The body of a racing quadcopter: the middle of a 99 mm ball, with four arms. Datum: ball centre, x right, y forward, z up.

- Motor axes 97.5 mm out on the diagonals. Each motor's 27 mm plate lies at z = 12. Under it stand two 4.2 mm posts, 6 long, 7.6 apart, on a line 100° from outward, clamped by M3 screws from below; four 5.7 mm screw heads on a 16 x 19 diagonal cross; and a 6.4 x 2 seal, 8.3 inward.
- Covers meet it at z = 20 and -21.5.
- M3 screws 15.5 either side of each flank's middle: eight at z = 15.3 (top cover), four at -15.3, left and right (battery carrier).
- M4 thumb screws left and right at z = -15.3.
- A 75 x 36 mm pack, its edges rounded to 3 mm, enters from below and may hit endwise with 150 N.
- 200 N sideways at a motor.
- Three 1.6 mm leads hidden in each arm; IP54.
- 300 a year, no tooling money.

Hollow arms that branch from a ball can't leave a simple mould, and there is no money for tools. Sintered PA12 makes the body in one piece, and loose powder leaves through the arms and the two mouths.

The wall is 1.6 mm in the ball and 2.8 mm at the arms' waists. Just inboard of them, 200 N x 33.5 mm on about 11,200 mm⁴ gives 7 MPa, against roughly 45 MPa at break.

Each pod has a 3.2 mm roof with blind pockets for the screw heads. Round the posts the nylon is 6.5 mm thick, so they end 0.5 mm short and the screws clamp nylon. A well from below reaches them.

Both mouths are 82 mm circles with flats, ringed by a 1.35 mm deep gasket seat. A 4 mm rib at the back of the upper one lets the top cover in one way only. Two ribbed walls, 76.4 mm apart, stop the pack. Wall and rib are 2 mm thick: 150 N spread over 20 x 18.6 mm bends the 9 mm of wall on each side of the rib, taken as a cantilever, to about 24 MPa, against the 45 MPa at break. At 1.2 mm thick it would be about 74 MPa, and the walls would break.

The model, in CadQuery:

```python
"""Shell."""

import math
import cadquery as cq

ARM = 97.5  # centre to motor axis
ARM_ANGLES = (135, 45, 315, 225)  # front left, front right, rear right, rear left
BALL_R = 49.5
WALL, WAIST_WALL = 1.6, 2.8  # thickest where an arm is slimmest, and at rims, seats and bosses
POD_R = 17.2
POD_TOP, POD_EDGE = 12, 1.5
ARM_ROOT = 36  # where an arm's skin meets the ball's
ARM_SECTIONS = 36
ARM_SIDE = (40, 72, 11, 90, POD_R)
ARM_TOP = (41, 73, 11, 91, 20)
ARM_KEEL = (38, 75, 15.5, 91, 21)
CANOPY_Z, HATCH_Z = 20, -21.5
MOUTH_R, MOUTH_FLAT = 41, 36.2
CANOPY_END, HATCH_END = MOUTH_FLAT, 38.2  # the flats fore and aft
KEY_W = 4  # a rib at the back of the shell's mouth lets canopy and carrier in one way only
FIT = 0.2
COLLAR = 3.4
RIM = 1.4
SPIGOT_WALL = 1.2
GASKET_W = 2
GASKET_SEAT = 1.35
DIMPLE_EDGE = 1  # the rounded lip of a screw's recess
FLANK_Y, FLANK_Z, FLANK_SEAT = 15.5, 15.3, 42.4  # flank screws, above and below the equator
KNOB_D = 7.5
KNOB_SEAT = 47
KNOB_M = 4
KNOB_INSERT_D = 5
KNOB_INSERT_L = 6
KNOB_SEAL_GAP = 0.8
M3_HOLE = 3.4
SEAT_T = 2
POST_D, POST_L, POST_PITCH, POST_TURN = 4.2, 8, 7.6, 100  # two clinch standoffs M3 locate and clock it
POD_ROOF, POD_POCKET, POD_BORE, WELL_D, WELL_WALL = 3.2, 2, 6.2, 7.6, 1.2
POD_GRIP = POST_L - SEAT_T + 0.5  # the posts end short of the washers, so that the screws always clamp the pod; they take 0.3 N m
MOTOR_CROSS = (16, 19)  # four M3
LEAD_R = 8.3
LEAD_BORE = 4.4
GROMMET_D = 6.4
GROMMET_SEAT = 1.6
STOP_W = 20
STOP_T = 2  # wall and rib, for the pack's 150 N
SIDES = (1, -1)


def turn_z(angle):
    return cq.Location((0, 0, 0), (0, 0, 1), angle)


PODS = [turn_z(a) * cq.Location((ARM, 0, 0)) for a in ARM_ANGLES]  # X points away from the ball
MOTOR_HOLES = [turn_z(45 + 90 * k) * cq.Location((MOTOR_CROSS[k % 2] / 2, 0, 0)) for k in range(4)]
POSTS = [turn_z(POST_TURN) * cq.Location((i * POST_PITCH / 2, 0, 0)) for i in SIDES]


def flank(turn, along, z):
    """A place on the ball's upright middle plane, with Z pointing out through the flank."""
    return turn_z(turn) * cq.Location((0, along, z), (0, 1, 0), 90)


UPPER_FLANKS = [flank(turn, i * FLANK_Y, FLANK_Z) for turn in (0, 90, 180, 270) for i in SIDES]
LOWER_FLANKS = [flank(turn, i * FLANK_Y, -FLANK_Z) for turn in (0, 180) for i in SIDES]
FLANKS = UPPER_FLANKS + LOWER_FLANKS
KNOBS = [flank(turn, 0, -FLANK_Z) for turn in (0, 180)]


def placed(tool, places, z=0):
    """Copies of a tool at all places, each raised by z along its own axis."""
    copies = [tool.val().moved(place * cq.Location((0, 0, z))) for place in places]
    return cq.Workplane(obj=cq.Compound.makeCompound(copies))


def turned(*outline):
    """A solid of revolution about Z from (radius, z) corners."""
    return cq.Workplane("XZ").polyline(outline).close().revolve(360, (0, 0), (0, 1))


def rod(d, start, end):
    return turned((0, start), (d / 2, start), (d / 2, end), (0, end))


def dimple(r, flare=0.6, depth=6):
    """A drafted recess above a screw's seat."""
    return turned((0, 0), (r, 0), (r + flare * depth, depth), (0, depth))


def arm_outline(s, line, wall):
    """Half size of an arm at s from the centre: along the ball, through the waist, then round the pod."""
    root, neck, waist, pod, bulge = line
    ball_r, pod_r = BALL_R - wall, POD_R - wall
    root, pod, waist, bulge = root * ball_r / BALL_R, ARM - (ARM - pod) * pod_r / POD_R, waist - wall * WAIST_WALL / WALL, bulge - wall
    ball = lambda x: math.sqrt(ball_r**2 - x**2)
    egg = lambda x: bulge * math.sqrt(1 - ((x - ARM) / pod_r) ** 2)
    if s <= root:
        return ball(s)
    if s >= pod:
        return egg(s)
    if s < neck:
        end, high, slope = root, ball(root), -root / ball(root)
    else:
        end, high, slope = pod, egg(pod), (ARM - pod) * (bulge / pod_r) ** 2 / egg(pod)
    t = (s - neck) / (end - neck)
    return waist + (high - waist) * t * t * (3 - 2 * t) + slope * (end - neck) * t * t * (t - 1)


def arm_stations(wall):
    """Sections at even steps along the skin; the first ones lie on the ball, so that the arm leaves it smoothly."""
    ball_r = BALL_R - wall
    first, last = ARM_ROOT * ball_r / BALL_R, ARM + POD_R - wall - 0.03
    fine = [first + (last - first) * math.sin(k * math.pi / 2000) for k in range(1001)]
    line = [(s, arm_outline(s, ARM_SIDE, wall)) for s in fine]
    run = [0]
    for a, b in zip(line, line[1:]):
        run.append(run[-1] + math.dist(a, b))
    step = run[-1] / ARM_SECTIONS
    lead = [ball_r * math.cos(math.acos(first / ball_r) + k * step / ball_r) for k in range(7, 0, -1)]
    return lead + [fine[sum(r <= k * step + 1e-9 for r in run) - 1] for k in range(ARM_SECTIONS + 1)]


def arm_section(s, wall):
    side, top, keel = (arm_outline(s, line, wall) for line in (ARM_SIDE, ARM_TOP, ARM_KEEL))
    centre, normal, across = cq.Vector(s, 0, 0), cq.Vector(1, 0, 0), cq.Vector(0, 1, 0)
    return cq.Wire.assembleEdges(
        [
            cq.Edge.makeEllipse(side, top, centre, normal, across, 0, 180),
            cq.Edge.makeEllipse(side, keel, centre, normal, across, 180, 360),
        ]
    )


def ball_with_arms(wall):
    """The ball and its four arms as one smooth solid, wall inside the skin."""
    root = ARM_ROOT * (BALL_R - wall) / BALL_R
    arm = cq.Workplane(obj=cq.Solid.makeLoft([arm_section(s, wall) for s in arm_stations(wall)])).intersect(
        cq.Workplane(origin=(root, 0, 0)).box(100, 100, 100, centered=(False, True, True))
    )
    ball = (
        cq.Workplane()
        .sphere(BALL_R - wall)
        .intersect(cq.Workplane().box(2 * root, 2 * root, 3 * BALL_R).rotate((0, 0, 0), (0, 0, 1), 45))
    )
    faces = ball.faces("%SPHERE").vals()
    for a in ARM_ANGLES:
        faces += arm.faces("not <X").rotate((0, 0, 0), (0, 0, 1), a).vals()
    return cq.Workplane(obj=cq.Solid.makeSolid(cq.Shell.makeShell(faces)))


def mouth(end, low, high, grow=0.0):
    """An opening in the ball: a circle with a flat on each flank, and one at end fore and aft."""
    flats = cq.Workplane(origin=(0, 0, low)).rect(2 * (MOUTH_FLAT + grow), 2 * (end + grow)).extrude(high - low)
    return cq.Workplane(origin=(0, 0, low)).circle(MOUTH_R + grow).extrude(high - low).intersect(flats)


def skin():
    return (
        ball_with_arms(0)
        .cut(placed(dimple(3.3, 0.45), FLANKS, FLANK_SEAT))
        .faces("%CONE")
        .edges("%BSPLINE")
        .fillet(DIMPLE_EDGE)
        .union(placed(rod(KNOB_D, KNOB_SEAT - 2.5, KNOB_SEAT), KNOBS))
        .cut(placed(rod(KNOB_D + 2 * FIT, KNOB_SEAT - KNOB_SEAL_GAP, KNOB_SEAT + 3), KNOBS))
        .cut(placed(dimple(20, 0.3, 10), PODS, POD_TOP))
        .faces("+Z")
        .edges()
        .fillet(POD_EDGE)
    )


def well(end, grow=0.0):
    """The way from below to a pod's two screws."""
    d = WELL_D + 2 * grow
    return cq.Workplane(origin=(0, 0, -25)).slot2D(POST_PITCH + d, d, POST_TURN).extrude(end + 25)


def room():
    """The hollow inside; what is taken from it stands in the wall as rims, bosses and columns"""
    part = (
        ball_with_arms(WALL)
        .cut(placed(dimple(16, 1, 10), PODS, POD_TOP - POD_ROOF))
        .cut(placed(well(POD_TOP, WELL_WALL), PODS))
    )
    for end, low, high in ((CANOPY_END, CANOPY_Z - COLLAR, CANOPY_Z + RIM), (HATCH_END, HATCH_Z - RIM, HATCH_Z + COLLAR)):
        rim = cq.Workplane(origin=(0, 0, low)).circle(BALL_R + 8).extrude(high - low)
        part = part.cut(rim.cut(mouth(end, low, high, -FIT - SPIGOT_WALL)))
    boss = turned((0, MOUTH_FLAT), (3.4, MOUTH_FLAT), (3.4, FLANK_SEAT - 3), (6.2, FLANK_SEAT), (6.2, BALL_R), (0, BALL_R))
    return part.cut(placed(boss, FLANKS)).cut(placed(rod(KNOB_D + 2 * (FIT + WALL), MOUTH_FLAT, BALL_R), KNOBS))


def key(start, end):
    """The rib at the back of the canopy's mouth"""
    return cq.Workplane(origin=(0, -CANOPY_END, start)).rect(KEY_W, 2 * SPIGOT_WALL).extrude(end - start)


def battery_stop():
    """A flat wall on a rib, which the pack's end meets in a crash"""
    foot = HATCH_Z + COLLAR - 0.5
    origin = (0, HATCH_END, foot)
    rib = cq.Workplane(origin=origin).box(STOP_T, BALL_R - HATCH_END, -foot, centered=(True, False, False))
    return (
        cq.Workplane(origin=origin)
        .box(STOP_W, STOP_T, -foot, centered=(True, False, False))
        .union(rib)
        .intersect(cq.Workplane().sphere(BALL_R - WALL / 2))
    )


def pod_pockets():
    """Blind pockets for the motor screws' heads, and the leads' hole with a seat that squeezes the grommet's lip."""
    return (
        placed(rod(POD_BORE, POD_TOP - POD_POCKET, POD_TOP + 1), MOTOR_HOLES)
        .union(rod(GROMMET_D + 3 * FIT, POD_TOP - GROMMET_SEAT, POD_TOP + 1).translate((-LEAD_R, 0, 0)))
        .union(rod(LEAD_BORE, POD_TOP - POD_ROOF - 1, POD_TOP).translate((-LEAD_R, 0, 0)))
    )


def pod_bores():
    """The screws' well from below, and the holes for the seat plate's two posts from above."""
    r, floor = POST_D / 2 + FIT, POD_TOP - POD_GRIP
    post = turned((0, floor), (r, floor), (r, POD_TOP - 0.3), (r + 0.3, POD_TOP), (0, POD_TOP))
    return well(floor).union(placed(post, POSTS))


shell = (
    skin()
    .cut(room())
    .intersect(cq.Workplane(origin=(0, 0, HATCH_Z)).box(300, 300, CANOPY_Z - HATCH_Z, centered=(True, True, False)))
)
shell = (
    shell.cut(mouth(CANOPY_END, CANOPY_Z - COLLAR - 0.5, CANOPY_Z))
    .cut(mouth(CANOPY_END, CANOPY_Z - GASKET_SEAT, CANOPY_Z, GASKET_W + 2 * FIT))
    .cut(mouth(HATCH_END, HATCH_Z, HATCH_Z + COLLAR + 0.5))
    .cut(mouth(HATCH_END, HATCH_Z, HATCH_Z + GASKET_SEAT, GASKET_W + 2 * FIT))
    .union(key(CANOPY_Z - COLLAR, CANOPY_Z - GASKET_SEAT))
    .union(battery_stop())
    .union(battery_stop().rotate((0, 0, 0), (0, 0, 1), 180))
    .cut(placed(rod(M3_HOLE, MOUTH_FLAT - 1, BALL_R), FLANKS))
    .cut(placed(rod(KNOB_M + 2 * FIT, MOUTH_FLAT - 1, BALL_R), KNOBS))
    .cut(placed(rod(KNOB_INSERT_D, KNOB_SEAT - KNOB_SEAL_GAP - KNOB_INSERT_L - 1, BALL_R), KNOBS))
    .cut(placed(pod_pockets(), PODS))
    .cut(placed(pod_bores(), PODS))
)

result = shell
```
